Design the soft back of a hand-sized walking robot. People pick the robot up by it, and it closes the body last.

- Datum: body centre at seam height, x to the rear, z up. The outline at the seam is 112 × 122 mm.
- Its lower edge is glued to a rubber band whose top runs 2.5 mm above datum height near the six hips and dips between them: 4.5 mm lower at the front and rear, and about 3.2 mm lower between neighbouring hips on each side. The hips are at (±47, ±49) and (0, ±59).
- A foam filling lies under it, with its crown 15.4 mm above the datum. Over the hips the foam is cut away above the leg screws.
- To take a leg off, the technician cuts a 6 mm slit in line with its screw and glues it shut again. The screws lean 37° from upright, with their heads toward the middle, and their lines meet the back at about (-40, ±28), (3, ±35) and (35, ±30).
- The robot weighs up to 650 g and lives indoors.
- Keep the crown under 20 mm above the datum.
- Five are made a year.

A cover that is slit and closed again must be of a rubber that bonds well to itself, so it is silicone, joined with silicone adhesive. It is cast between a hollow and a dome, parted along the wavy rim, and lifts off the dome without side parts.

The wall is about 1.5 mm throughout. That leaves an edge about 1.5 mm wide to glue to the band, cuts easily with a blade and adds little weight. It lies 0.1 mm off the foam, which brings the crown to 17 mm.

The rim follows the band's wave, so the skin can only go on in line with the hips. The back swells by up to 1.5 mm over each hip. There are no holes or fixings: the glued rim is the only joint, and a leg screw is reached by the slit alone. The key comes in along the leaning screw, so the slit lies 6 to 8 mm nearer the middle than the screw's head. Nothing on the skin marks the place, and the swell is not over it, so it is measured from the body's centre before the cut.

The model, in CadQuery:

```python
"""Upper skin."""

import math
import cadquery as cq

BODY_LENGTH, BODY_WIDTH = 112, 122
RIM_FULLNESS, POLE_FULLNESS = 4.1, 2.6  # of the outline in plan: 2 is an ellipse, 6 nearly square
BACK_HEIGHT, BACK_FULLNESS = 17, 2.4
LOBE_HEIGHT, LOBE_REACH = 1.5, 18  # the back swells over each hip
BELLY_DEPTH, BELLY_FULLNESS = 29, 2.6
SEAM_HEIGHT = 5
SEAM_DIP = 4.5
SKIN = 1.5
CORNER_HIP_X, CORNER_HIP_Y, MIDDLE_HIP_Y = 47, 49, 59
STANCE = {"A1": (-1, -1), "A2": (-1, 0), "A3": (-1, 1), "B1": (1, -1), "B2": (1, 0), "B3": (1, 1)}
SEATS = [(row * CORNER_HIP_X, side * (CORNER_HIP_Y if row else MIDDLE_HIP_Y)) for side, row in STANCE.values()]


def nearness(x, y):
    """1 over a hip, and 0 far from all of them."""
    return sum(math.exp(-(math.hypot(x - seat_x, y - seat_y) / LOBE_REACH) ** 2) for seat_x, seat_y in SEATS)


def plan(inset=0.0, z=0.0, size=1.0, swell=0.0, dip=0.0):
    """The body's outline at height z: inset from the rim, then shrunk to size, rounder as it shrinks, raised by swell near the hips and lowered by dip between them."""
    fullness = POLE_FULLNESS + (RIM_FULLNESS - POLE_FULLNESS) * size ** 4
    points = []
    for k in range(40):
        c, s = math.cos(k * math.pi / 20), math.sin(k * math.pi / 20)
        reach = size * (abs(c) ** fullness + abs(s) ** fullness) ** (-1 / fullness)
        x, y = BODY_LENGTH / 2 * reach * c, BODY_WIDTH / 2 * reach * s
        near = nearness(x / size, y / size)
        points.append(cq.Vector(x - inset * reach * c, y - inset * reach * s, z + swell * near - dip * (1 - near)))
    return cq.Wire.assembleEdges([cq.Edge.makeSpline(points, periodic=True, parameters=list(range(41)))])


def cushion(inset=0.0):
    """The whole body, lofted from the belly's pole to the back's."""
    sections = []
    for k in range(-12, 13):
        rise, fullness, swell = (BACK_HEIGHT - inset, BACK_FULLNESS, LOBE_HEIGHT) if k > 0 else (inset - BELLY_DEPTH, BELLY_FULLNESS, 0)
        lean, fade = math.radians(86) * abs(k) / 12, math.pi * min(1, abs(k) / 10)
        c, s = math.cos(lean), math.sin(lean)
        reach = (c ** fullness + s ** fullness) ** (-1 / fullness)
        sections.append(plan(inset, rise * reach * s, reach * c, swell * math.sin(fade) ** 2, SEAM_DIP * math.cos(fade / 2) ** 2))
    return cq.Workplane(obj=cq.Solid.makeLoft(sections))


def layer(low, high):
    """What lies between two heights over the seam's wavy middle."""
    grid = [
        [cq.Vector(x, y, low - SEAM_DIP * (1 - nearness(x, y))) for y in range(-75, 76, 5)]
        for x in range(-70, 71, 5)
    ]
    floor = cq.Face.makeSplineApprox(grid, tol=0.05)
    return cq.Workplane(obj=cq.Solid.extrudeLinear(floor, cq.Vector(0, 0, high - low)))


result = cushion().intersect(layer(SEAM_HEIGHT / 2, 2 * BACK_HEIGHT)).cut(cushion(SKIN))
```
